Behind the plastic front of a drive tray, something must close the bay electrically and still let air through. x runs right from the tray's middle, y back from the face, z from mid-height; all in mm.

- Seats on the bezel: z ±6.7, x −34.8 to 32.7, y 3.8 to 12.2. Barbs 0.35 high and 1.4 wide stand on both seats at x −21.65, −1.05 and 19.55, with their holding faces at y 10.95.
- Parts inside the bezel reach back to y 14.0; the drive begins at y 16.45.
- Neighbouring trays meet this one at z ±8.0. Touch them at many points.
- Also touch an earthed steel tab: face at y 15.95, x −33.7 to −26.4, z 2.5 to 7.8.
- Pass 0.5 l/s; air holes 5 at most across.
- Fit from behind without tools. 500,000 a year.

Springy contact and a wall are wanted in one piece, so it is stamped from 0.1 mm stainless spring steel 301 in a progressive die.

The wall stands at y 15.5, 0.9 mm ahead of the drive. Two bands run forward from it over the seats and snap their windows over the barbs. The same windows let air out round the drive.

At the front edge the bands fold back into 14 fingers above and 14 below. The twelve inner ones of each row stand at 5.15 mm pitch, the end ones 3.8 mm from the next. Their crests stand at 8.4 mm, so the neighbours press them in by 0.4. A plain finger 3.3 wide and 9.1 long then gives only about 0.1 N. A bead stiffens each of the twelve inner ones. Raised on the outer side, its rear end would also stand at 8.4 mm, at y 11, and meet the neighbour in place of the crest. So the beads are on the finger's inner side, 0.12 mm deep toward the band, where 0.9 mm is free even when the finger is pressed. The contact must still be tested.

The vents are 3.2 mm squares with rounded corners, 4.2 mm across the diagonal. A tongue takes the place of two and bears on the steel tab. A slot of 6.1 by 3.2 mm round it would be 6.9 corner to corner and so 1.9 over the limit. The slot is therefore 4.3 mm long and 2.4 high, 4.9 corner to corner, with a tongue 1.6 wide and 3.7 long.

With its tip just at the tab's face, the tongue would press with no force. So it reaches further back, and is drawn free: it stands at 10.6° to the wall from a bend 3.2 mm short of the tip, which is 3.2 × tan 10.6° = 0.6 back, with the tip's rear face at y 16.15. The tab so presses it in by 0.2, which gives about 0.3 N.

The part in CadQuery (millimetres):

```python
"""EMI shield. A vented wall with two bands that clip on the bezel; the fingers fold back over the bands."""

import math
import cadquery as cq

drive_l = 100.45
drive_end = 116.9
seat_z, seat_y = 6.7, 3.8                                # seat of the shield
shield_xs, shield_t, shield_r = (-34.6, 32.5), 0.1, 0.4
fingers, finger_pitch, finger_w, end_finger_w = 12, 5.15, 3.3, 2.8       # and one at each end
wall_y, fold_h, crest_y, crest_z, finger_tip = 15.5, 1.15, 13, 8.4, (15.8, 7.1)
slot_y, window_ys = 5.3, (10.8, 14.8)                    # the windows take the barbs, and let the air out round the drive
bead_l, bead_w, bead_h, bead_y = 6, 0.6, 0.12, 8
bead_lap = 0.001                                         # the cut for a bead's hollow starts so far outside the finger
vent_w, vent_pitch, vent_r, vent_grid = 3.2, 3.9, 0.4, (16, 3)
tongue_xs = (-27.6, -28.1, -31.3)                        # root, bend and tip
tongue_w, tongue_slot_h = 1.6, 2.4
tongue_press = 0.2                                       # the tongue is drawn free; the steel tab presses it in by so much
strip_t = 0.4
shield_x = sum(shield_xs) / 2
finger_xs = [shield_x + (k - (fingers - 1) / 2) * finger_pitch for k in range(fingers)]
slot_xs = list(zip([shield_xs[0] + end_finger_w] + [x + finger_w / 2 for x in finger_xs],
                   [x - finger_w / 2 for x in finger_xs] + [shield_xs[1] - end_finger_w]))
vent_xs, vent_zs = ([middle + (k - (n - 1) / 2) * vent_pitch for k in range(n)] for middle, n in zip((shield_x, 0), vent_grid))
vent_at = [(x, z) for x in vent_xs for z in vent_zs if z < vent_zs[-1] or x > tongue_xs[0] + vent_w / 2]
stop_ys = drive_end - drive_l - strip_t - 0.1, drive_end + 0.1           # front faces of the two tabs on the earthed steel strip; the tongue bears on the first
fold_y, band_z = seat_y + shield_t, seat_z + shield_t / 2
shield_half = [(wall_y, band_z), (fold_y, band_z), (fold_y, band_z + fold_h - shield_t), (crest_y, crest_z - shield_t / 2), finger_tip]
shield_line = [(wall_y, 0)] + shield_half                # from the middle of the wall to the finger tip
tongue_line = [(tongue_xs[0], wall_y), (tongue_xs[1], wall_y), (tongue_xs[2], stop_ys[0] + tongue_press - shield_t / 2)]


def slab(xs, ys, zs):
    """A box between two x, two y and two z."""
    return (cq.Workplane("XY")
            .box(*(abs(b - a) for a, b in (xs, ys, zs)))
            .translate(tuple(sum(v) / 2 for v in (xs, ys, zs))))


def about(middle, size):
    return middle - size / 2, middle + size / 2


def sheet(workplane, corners, t, r):
    """The section of a bent sheet, from its middle line and inner radius."""
    points = [cq.Vector(*c) for c in corners]
    ways = [(b - a).normalized() for a, b in zip(points, points[1:])]
    normals = [cq.Vector(-w.y, w.x) for w in ways]

    def side(offset):
        """Start, then three points of the arc at each bend, then end."""
        line = [points[0] + normals[0] * offset]
        for corner, n0, n1 in zip(points[1:-1], normals, normals[1:]):
            turn = math.copysign(1, n0.cross(n1).z)
            centre = corner + (n0 + n1) * (turn * (r + t / 2) / (1 + n0.dot(n1)))
            arm = turn * (r + t / 2) - offset
            line += [centre - n * arm for n in (n0, (n0 + n1).normalized(), n1)]
        line.append(points[-1] + normals[-1] * offset)
        return [(p.x, p.y) for p in line]

    left, right = side(t / 2), side(-t / 2)
    section = workplane.moveTo(*right[0])
    for line in (left, right[::-1]):
        section = section.lineTo(*line[0])
        for k in range(1, len(line) - 1, 3):
            section = section.lineTo(*line[k]).threePointArc(line[k + 1], line[k + 2])
        section = section.lineTo(*line[-1])
    return section.close()


(y0, z0), (y1, z1) = shield_half[2:4]
slope = math.atan2(z1 - z0, y1 - y0)

# the upper half
shield = sheet(cq.Workplane("YZ", origin=(shield_xs[0], 0, 0)), shield_line, shield_t, shield_r).extrude(shield_xs[1] - shield_xs[0])
for xs in slot_xs:                                                   # slots between the fingers, and windows in the band
    shield = shield.cut(slab(xs, (0, finger_tip[0] + 1), (band_z + shield_t, crest_z)))
    for ys in ((0, slot_y), window_ys):
        shield = shield.cut(slab(xs, ys, (0, crest_z)))

# a bead on each finger but the end ones, pressed toward the band
finger_plane = cq.Plane(origin=(shield_x, bead_y, z0 + (bead_y - y0) * math.tan(slope)),
                        xDir=(1, 0, 0), normal=(0, math.sin(slope), -math.cos(slope)))
bead, hollow = (
    cq.Workplane(finger_plane)
    .workplane(offset=lift)
    .rarray(finger_pitch, 1, fingers, 1)
    .slot2D(bead_l + 2 * bead_h, bead_w + 2 * bead_h, 90)
    .extrude(bead_h, taper=45)
    for lift in (shield_t / 2, -bead_lap - shield_t / 2)
)
shield = shield.union(bead).cut(hollow).mirror("XY", union=True)

# vents, and the earthing tongue in place of two of them
vents = (
    cq.Workplane("XZ", origin=(0, wall_y + shield_t, 0))
    .pushPoints(vent_at)
    .rect(vent_w, vent_w)
    .extrude(2 * shield_t)
    .edges("|Y")
    .fillet(vent_r)
)
tongue = sheet(cq.Workplane("XY", origin=(0, 0, vent_zs[-1] - tongue_w / 2)), tongue_line, shield_t, shield_r).extrude(tongue_w)
shield = (
    shield
    .cut(vents)
    .cut(slab((vent_xs[0] - vent_w / 2, tongue_xs[0]), about(wall_y, shield_t), about(vent_zs[-1], tongue_slot_h)))
    .union(tongue)
)

result = shield
```
